- A switch box's cover must stop at 100° open and hold there against a hand. This part travels with the cover and meets a fixed lip in the box.
- Datum: the hinge's axis, cover shut. The cover is 1.5 mm steel, with its inner face 22 mm above the axis.
- The lip's lower face is 16.2 mm above the axis and its upper face 19.2 mm. It runs from 48 to 78 mm along the box, and reaches 13.5 mm in from the right wall.
- The part must pass the lip as the cover swings, then catch it from below.
- With the cover shut, the near wall and hinge take up the first 2.8 mm along the box from the axis.
- 40 N at the cover's edge, 310 mm out, is 12.4 N·m: 197 N at the lip, 63 mm from the axis.
- 1,500 a year, used in dry rooms.

As the cover swings up, anything hanging below its hinge swings inward and rises. A leg with a hooked toe therefore comes up under the lip by itself, with no sliding stay to fit. It is one blank of 2 mm S355, laser-cut, bent, welded under the cover and powder-coated with it.

- **Leg:** its toe ends 65 mm below the axis, with its face 5 mm along the box. Turned through 100°, that corner is 63 mm out and 16.2 mm up, exactly at the lip.
- **Web:** stands 15.5 mm from the wall, so it passes the lip's edge with 2 mm to spare. The toe turns toward the wall, and 6.5 mm of it catches.
- **Top flange:** 150 mm long, to spread the 12.4 N·m along the thin cover. At 2 mm thick it clears the top of the lip by 0.8 mm.

The toe is the most stressed: 197 N about 6.3 mm from the web, over 13.3 mm³, is 93 MPa. The web tapers from the cover to the toe, as the bending does.

The part in build123d (millimetres):

```python
"""Cover stop."""

from build123d import *

BOX_H = 168
SHEET = 1.5
MID = 2
FLOOR = 60  # the box's underside, in the heights of the whole switch
TOP = FLOOR + BOX_H
HINGE_Z = TOP - 23.5
ARM_L = 160
ARM_DROP = 65
TOE_Y = 5
TOE_W = 20


def bent(points, t, radius=None):
    """Section of a bent strip, from the corners of its middle line."""
    with BuildSketch() as section:
        with BuildLine():
            FilletPolyline(*points, radius=radius or 1.5 * t)
        trace(line_width=t)
    return section.sketch


m, roof, rear = MID / 2, TOP - SHEET - HINGE_Z, TOE_Y + 5
with BuildPart() as arm:
    with BuildSketch(Plane.XZ.offset(-ARM_L)):
        add(bent([(14, roof - m), (0, roof - m), (0, roof - 14)], MID))
    extrude(amount=ARM_L - rear)
    with BuildSketch(Plane.YZ):
        Polygon((rear, roof - 14), (rear, -ARM_DROP), (rear + 15, -ARM_DROP), (rear + 40, -10), (ARM_L, roof - 14), align=None)
    extrude(amount=m, both=True)
    with BuildSketch(Plane.XY.offset(-ARM_DROP)):
        add(bent([(0, rear), (0, TOE_Y - m), (9.5, TOE_Y - m)], MID))
    extrude(amount=TOE_W)

result = arm.part
```
